At the end of a balance, this housing shields the pointer's tip and stops its swing; heights are from the bench and x from the fulcrum, which is 110 mm high. The tip is 5.5 mm wide, reaches x = 281 and must be stopped at 2.5° each way, when its underside is at 99.7 mm or its top at 134.2 mm, with up to 6 N. The housing slides on along x over the tip and a vane hanging from it, stands on a flat seat at 18.5 mm with M3 screws from below at x = 285, y = ±12.5, and holds a steel magnet carrier (x = 267 to 296, 35 mm wide at the floor, 23 mm at 87 mm height) whose feet the screws clamp; a 7.5 × 37.5 mm zero plate sits on its front flank, centred at 117 mm. It may be 160 mm high; 20,000 a year.

The housing has to be open toward the fulcrum so that it can slide over pointer and vane. That open mouth also lets a moulding core draw out along x, so an ABS injection moulding with 2 mm walls forms everything inside in one shot.

It has two storeys: a wide lower one that follows the magnet carrier's taper, and a narrow upper one round the tip, which ends 139.5 mm above the bench. The stops begin at x = 278, so they meet only the last 3 mm of the tip: a 2.2 mm shelf below and a rib under the roof, both drafted toward the mouth.

The floor is slotted from the mouth for the vane. Flat pads under the carrier's feet let the two screws clamp the floor between base and steel, through 3.4 mm holes. These holes stand across the core's draw, so the mould also needs a slide with two pins that forms them from below. A recess in the front flank, open at the mouth, locates the zero plate and draws with the same core.

CAD program (FreeCAD, mm):

```python
"""Tower."""

import FreeCAD as App
import Part
from FreeCAD import Vector
from math import cos, radians, sin, tan

EDGE_Z = 110
SWING = 2.5
DRAFT = 1
TRAY_END = 325
SEAT_Z = 18.5
SLOT_W = 8
POINTER_Z = 7
TIP_X = (260, 281)
TIP_H = 10
MOUTH_X, TOWER_WALL, TOWER_FLOOR = 266.5, 2, 2
TOWER_LOW = [(SEAT_Z, 20.3, 312), (90.5, 13.6, 301.5)]  # z, half width at the mouth, back corner
TOWER_HIGH = [(85, 9.5, 300.5), (139.5, 8.3, 297)]
STOP_X, SHELF_T = 278, 2.2
TOWER_SCREW_X = 285
TOWER_SCREW_Y = 12.5
ZERO_PLATE = (7.5, 37.5)
FOOT_Z = SEAT_Z + TOWER_FLOOR + 0.3
TIP_TOP = POINTER_Z + TIP_H / 2
TOWER_SCREWS = [(TOWER_SCREW_X, y) for y in (-TOWER_SCREW_Y, TOWER_SCREW_Y)]


def block(x, y, z):
    """A block between limits."""
    return Part.makeBox(x[1] - x[0], y[1] - y[0], z[1] - z[0], Vector(x[0], y[0], z[0]))


def tower_form(rows, wall, foot=0):
    """One storey of the tower, or with a wall its room. Its top falls toward the back, for draft."""
    wires = []
    for z, half, back in rows:
        y0, y1, x = half - wall, half - wall - (back - MOUTH_X) * tan(radians(1.5)), back - wall
        points = [Vector(x, y1, z), Vector(MOUTH_X, y0, z), Vector(MOUTH_X, -y0, z), Vector(x, -y1, z)]
        edges = [Part.LineSegment(a, b).toShape() for a, b in zip(points, points[1:])]
        edges.append(Part.Arc(points[3], Vector(x + half / 6, 0, z), points[0]).toShape())
        wires.append(Part.Wire(edges))
    storey = Part.makeLoft(wires, True, True)

    across = (MOUTH_X - 100, MOUTH_X + 100), (-100, 100)
    z = rows[1][0] - wall - 0.01
    top = block(*across, (z, z + 200))
    storey = storey.cut(top.rotated(Vector(MOUTH_X, 0, z), Vector(0, 1, 0), DRAFT))
    if foot:
        floor = block(*across, (foot - 200, foot))
        storey = storey.cut(floor.rotated(Vector(MOUTH_X, 0, foot), Vector(0, 1, 0), -0.6))
    edges = [e for e in storey.Edges if e.CenterOfMass.x > MOUTH_X + 1 and e.CenterOfMass.z > rows[0][0] + 10]
    return storey.makeFillet(0.6 if wall else 1.5, edges)


def stop_section(x, z, width, height):
    y, h = width / 2, height / 2
    corners = [(-y, -h), (y, -h), (y, h), (-y, h), (-y, -h)]
    return Part.makePolygon([Vector(x, dy, z + dz) for dy, dz in corners])


def tower_room():
    a = radians(SWING)
    stops = ((EDGE_Z - TIP_X[1] * sin(a) + (TIP_TOP - TIP_H) * cos(a), -SHELF_T, 10), (EDGE_Z + TIP_X[1] * sin(a) + TIP_TOP * cos(a), 5, 0.7))
    room = tower_form(TOWER_LOW, TOWER_WALL, SEAT_Z + TOWER_FLOOR).fuse(tower_form(TOWER_HIGH, TOWER_WALL))
    spread = 2 * 30 * tan(radians(0.6))
    for z, high, half in stops:  # shelf and rib that stop the pointer
        width, height = 2 * half, abs(high) - 0.06
        sections = [
            stop_section(STOP_X, z + high / 2, width, height),
            stop_section(STOP_X + 30, z + high / 2, width + spread, height + spread),
        ]
        room = room.cut(Part.makeLoft(sections, True, True))
    for x, y in TOWER_SCREWS:  # flat pads under the magnet carrier's feet
        room = room.cut(block((x - 3.5, TRAY_END), (y - 3.5, y + 3.5), (SEAT_Z, FOOT_Z)))
    outline = [(0, -SLOT_W / 2 - 0.5), (22, -SLOT_W / 2), (22, SLOT_W / 2), (0, SLOT_W / 2 + 0.5)]
    way = Part.makePolygon([Vector(MOUTH_X + x, y, SEAT_Z) for x, y in outline + outline[:1]])  # way for the vane
    return room.fuse(Part.Face(way).extrude(Vector(0, 0, TOWER_FLOOR + 1)))


def zero_plane():
    (z0, y0, _), (z1, y1, _) = TOWER_HIGH
    lean, z = (y0 - y1) / (z1 - z0), EDGE_Z + POINTER_Z
    along = Vector(1, -tan(radians(DRAFT)), 0)
    normal = Vector(-tan(radians(DRAFT)), -1, lean)
    return App.Placement(
        Vector(MOUTH_X, lean * (z - z0) - y0 + 0.7, z),
        App.Rotation(along, normal.cross(along), normal, "ZXY"),
    )


def zero_recess():
    x, y = ZERO_PLATE[0] + 1.25, ZERO_PLATE[1] / 2 + 1.25
    recess = block((-x, x), (-y, y), (0, 1.5))
    corners = [e for e in recess.Edges if abs(e.Vertexes[0].Z - e.Vertexes[1].Z) > 1]
    recess = recess.makeFillet(1, corners)
    recess.Placement = zero_plane()
    return recess


tower = tower_form(TOWER_LOW, 0).fuse(tower_form(TOWER_HIGH, 0))
tower = tower.cut(tower_room()).cut(zero_recess())
for x, y in TOWER_SCREWS:
    tower = tower.cut(Part.makeCylinder(1.7, 3, Vector(x, y, SEAT_Z)))

result = tower.removeSplitter()
Part.show(result)
```
